The rear panel of a pyrometer has three keys, a lamp and a display, and needs a skin that keeps dust and splashes out while the keys are worked through it.

- Datum: centre of the panel's flat face, seen by the user. A retaining ring leaves 56 mm of the face open.
- An eyepiece collar, 16.9 mm across and sealed separately, stands out 13 mm below centre.
- Key caps are 7 x 6.5 mm, in openings of 8 x 7.5 mm. Centres: 18 left and 9.5 down; 16 right and 4.5 down; 14.5 right and 14.5 down.
- Caps lie 0.2 mm behind the face and travel 0.25 mm at 1.6 N. A key may need 4 N in all.
- The lamp, 0.5 mm below centre, and the display, 36 x 12 mm and centred 9.5 mm above it, must be visible.
- Ambient reaches 60 °C.
- 600 a year, with no money for moulds or press tools.

Any opening over a key, lamp or display would need its own seal. One clear film therefore covers them all, with a single hole for the eyepiece collar.

A finger pushes the film through the 0.2 mm gap, then 0.25 mm with the key: 0.45 mm in all. The film has to stretch at every press and spring back. Polyurethane does so; polyester, about a hundred times stiffer, would add far more force.

The switch uses 1.6 N of the 4 N, which leaves 2.4 N for the film. Hence it is only 0.125 mm thick, and bare of adhesive over the keys. The force is still to be tested.

The film is laser cut, so no tool is needed. At 55.2 mm across it clears the retaining ring by 0.4 mm all round; the 17.4 mm hole clears the collar by 0.25 mm.

The model, in OpenSCAD:

```openscad
// Membrane. One closed film of clear polyurethane, 90 Shore A, seals keys, display and lamp; over keys and lamp it is bare of adhesive.

$fn = 192;

SIGHT_DROP = 13;
LIP_D = 56;
COLLAR_D = 16.9;
SIGHT_AT = [0, -SIGHT_DROP];
OVERLAY_D = LIP_D - 0.8;
OVERLAY_HOLE_D = COLLAR_D + 0.5;
MEMBRANE_T = 0.125;

module membrane() {
    linear_extrude(MEMBRANE_T)
        difference() {
            circle(d = OVERLAY_D);
            translate(SIGHT_AT) circle(d = OVERLAY_HOLE_D);
        }
}

membrane();
```
